The first gear of a servo sits on its motor's plain 1.5 mm steel shaft, which turns at 18,600 rpm, reverses constantly and stalls at 3.3 mN·m.

Heights from the motor's front face: its boss ends at 1.4 and the shaft at 5.0, under a fixed roof at 5.5. The mating wheel, aluminium, lies from 3.6 to 4.6, with 50 teeth of module 0.3, profile shift −0.2, on a centre 9.2 mm away. We want 50:11.

The motor goes in from below with its pinion already on, through a hole that narrows to 4.5 mm. Allow for 100,000 a year.

It must pass a 4.5 mm hole, and 11 teeth of module 0.3 with a shift of +0.35 come to 4.1 mm over the tips. The shift also keeps the hob from undercutting so few teeth.

The load is small: 3.3 / 1.65 = 2 N at the teeth. Brass is ample, and it hobs quickly from turned blanks.

There is no room for a screw or key in a gear this size, so it is held by its bore alone. That is reamed to 1.48 mm, a 0.02 mm press on the shaft, with 0.6 mm of brass left under the tooth roots. A small chamfer at the lower end of the bore starts it straight on the shaft.

A length of 1.6 mm covers the 1 mm wheel with some to spare at each side and lengthens the grip. Its top ends flush with the shaft, 0.5 mm under the roof.

The model, in CadQuery:

```python
"""Motor pinion. Its lower end is at z = 0, which is 3.4 above the motor's front face."""

import math
import cadquery as cq


class Gear:
    def __init__(self, module, teeth, shift, backlash):
        self.module = module
        self.teeth = teeth
        self.shift = shift
        self.backlash = backlash


PRESSURE_ANGLE = 20
FAST_BACKLASH = 0.02
PINION_1 = Gear(0.3, 11, 0.35, FAST_BACKLASH)
MOTOR_PINION = PINION_1
BREAK = 0.1
TIGHT = 0.01
MOTOR_PINION_L = 1.6
MOTOR_SHAFT_D = 1.5
MOTOR_PINION_BORE = MOTOR_SHAFT_D - 2 * TIGHT  # H7, on the motor's h6 shaft


def tip_r(gear):
    return gear.module * (gear.teeth / 2 + gear.shift + 1)


def root_r(gear):
    return gear.module * (gear.teeth / 2 + gear.shift - 1.25)


def tooth_gaps(gear, length):
    """The involute gaps of a spur gear that has a tooth on +x."""
    angle, pitch_r = math.radians(PRESSURE_ANGLE), gear.module * gear.teeth / 2
    base_r, outer = pitch_r * math.cos(angle), tip_r(gear) + 0.05 * gear.module
    gap = gear.module * (math.pi / 2 - 2 * gear.shift * math.tan(angle)) + gear.backlash

    def flank(r, side):
        roll = math.acos(min(base_r / r, 1))
        half = gap / (2 * pitch_r) + (math.tan(roll) - roll) - (math.tan(angle) - angle)
        return r * math.cos(half), side * r * math.sin(half)

    foot = max(base_r, root_r(gear))
    middle = 0.6 * foot + 0.4 * outer
    one = cq.Workplane("XY").moveTo(*flank(root_r(gear), -1))
    if foot > root_r(gear):
        one = one.lineTo(*flank(foot, -1))
    one = (
        one.threePointArc(flank(middle, -1), flank(outer, -1))
        .lineTo(outer + gear.module, 0)
        .lineTo(*flank(outer, 1))
        .threePointArc(flank(middle, 1), flank(foot, 1))
    )
    if foot > root_r(gear):
        one = one.lineTo(*flank(root_r(gear), 1))
    one = one.close().extrude(length)

    return [one.rotate((0, 0, 0), (0, 0, 1), (i + 0.5) * 360 / gear.teeth) for i in range(gear.teeth)]


pinion = (
    cq.Workplane("XY")
    .circle(tip_r(MOTOR_PINION))
    .circle(MOTOR_PINION_BORE / 2)
    .extrude(MOTOR_PINION_L)
    .faces("<Z")
    .edges(cq.selectors.RadiusNthSelector(0))
    .chamfer(BREAK)
)
for gap in tooth_gaps(MOTOR_PINION, MOTOR_PINION_L):
    pinion = pinion.cut(gap)

result = pinion
```
